On a robotic mower's console a flat key deck of 100 x 102 mm carries a bonded foil of 98 x 100 mm, whose edge needs a frame. Just aft of it sits the stop button, which the same part must keep from lifting out. From the deck's middle, x aft, z from its face: the button is 28 x 100 mm, centred at x 85. It turns on 4.6 mm trunnions at x 55, z -1.7, in bearings open at the top, and a press swings it down by 10 degrees. Its arm, 72 mm wide, reaches x 105 with its top at z 0.8, and a spring lifts it with 5 N. Screw seats for 2.9 mm screws lie at x -52 and 56, y ±50, z -2.2. The console round the deck rises from z -10 in front to about -5. Free room: x -68 to 111, y ±59, up to z 5 under a lid, less the lid's magnet holder, 9 mm across at x 114.2, y 0, which reaches down to z -5.3. Outdoors; 40,000 a year.

One plate does both jobs: a window frames the foil, and a second opening lets the stop button through while the plate's underside holds down its arm and trunnions.

It is injection moulded in ASA, which keeps its colour in the sun. The skin is 2.5 mm, with a drafted rim all round whose lower edge follows the console with a gap of 0.2 mm.

The foil's window is 94 x 96 mm, so it covers 2 mm of the foil's edge on every side; its sides lean out 15 degrees so that fingers slide off. Water on the foil leaves under the plate, whose underside lies 0.8 mm above the deck. The button's opening is 31 x 101 mm. Its aft edge ends at x 101.5, so the arm's tail, which reaches x 105, comes up against the plate and sets the button's rest height.

The screws stand in cups with 2.5 mm floors. Their 2.4 mm heads end 0.6 mm below the top, out of the way of hand and lid.

The model, in OpenSCAD:

```openscad
// Keypad plate. A bezel round the keypad's foil; it also keeps the stop button in its bearings.
//
// The origin is the mower's: the middle of the key deck's face lies at x -53, y 0, z 245.2.

$fn = 96;
eps = 0.01;

THIN_WALL = 2.5;
SMALL_CLEAR_D = 3.3;
SIDES = [-1, 1];
LEDGE = [[-500, 215], [-262, 215], [-235, 217], [-190, 225], [-130, 234], [-50, 240], [20, 241], [80, 239], [300, 230]];
KEYPAD_X = [-113, 56];
KEYPAD_Y = 58;
KEYPAD_SEAT = 243;
KEYPAD_Z = 248.5;
KEYPAD_SCREWS = [for (x = [-105, 3], s = SIDES) [x, s * 50]];
KEY_DECK_X = -53;
BEZEL = [94, 96];
STOP_X = 32;
STOP_SIZE = [28, 100];

top = KEYPAD_Z;
low = KEYPAD_Z - THIN_WALL;


// The low and high corners of a rectangle.
function centred(size, x = 0, y = 0) = [[x, y] - size / 2, [x, y] + size / 2];

// A smooth curve from the first point to the last that rounds off the corners between them.
function curve(points, steps = 16) =
    let (last = len(points) - 1)
    [
        points[0],
        for (i = [1 : last - 1])
            let (
                a = i == 1 ? points[0] : (points[i - 1] + points[i]) / 2,
                b = points[i],
                c = i == last - 1 ? points[last] : (points[i] + points[i + 1]) / 2
            )
            for (k = [1 : steps])
                let (t = k / steps)
                a * pow(1 - t, 2) + b * 2 * t * (1 - t) + c * pow(t, 2)
    ];

// A rectangle with corners of radius r, drawn in by so much and extruded from z0 to z1;
// it narrows on the way by the draft, or widens if that is negative.
module pad(corners, r, z0, z1, by = 0, draft = 0) {
    high = z1 - z0;
    hull()
        for (x = [corners[0][0] + r, corners[1][0] - r], y = [corners[0][1] + r, corners[1][1] - r])
            translate([x, y, z0])
                cylinder(h = high, r1 = r - by, r2 = r - by - high * tan(draft));
}

// A round boss that goes down from its start and narrows by the draft.
module peg(at, d, length, draft = 1) {
    translate([at[0], at[1], at[2] - length])
        cylinder(h = length, d1 = d - 2 * length * tan(draft), d2 = d);
}

// All that lies under a side profile (x, z).
module under(profile, lift = 0, reach = 400, base = -200) {
    line = [for (p = curve(profile)) p + [0, lift]];
    rotate([90, 0, 0])
        linear_extrude(2 * reach, center = true)
            polygon([each line, [line[len(line) - 1][0], base], [line[0][0], base]]);
}

// A plate with a rim, and cups that sink its screws.
module tray(corners, r, top, low, screws, seat) {
    difference() {
        union() {
            difference() {
                pad(corners, r, low, top, draft = 2);
                pad(corners, r, low - eps, top - THIN_WALL, THIN_WALL, 2);
            }
            for (p = screws)
                peg([p[0], p[1], top - 1], 10.4, top - 1 - seat);
        }
        for (p = screws) {
            peg([p[0], p[1], top + eps], 6.4, top - seat - THIN_WALL + eps);
            translate([p[0], p[1], seat - eps])
                cylinder(h = 4 + eps, d = SMALL_CLEAR_D);
        }
    }
}

difference() {
    tray([[KEYPAD_X[0], -KEYPAD_Y], [KEYPAD_X[1], KEYPAD_Y]], 9, top, 232, KEYPAD_SCREWS, KEYPAD_SEAT);
    under(LEDGE, 0.2);
    pad(centred(BEZEL, KEY_DECK_X), 10, low - eps, top + eps, draft = -15);
    pad(centred(STOP_SIZE + [2, 0], STOP_X + 1), 6, low - 1, top + 1, -0.5);
}
```
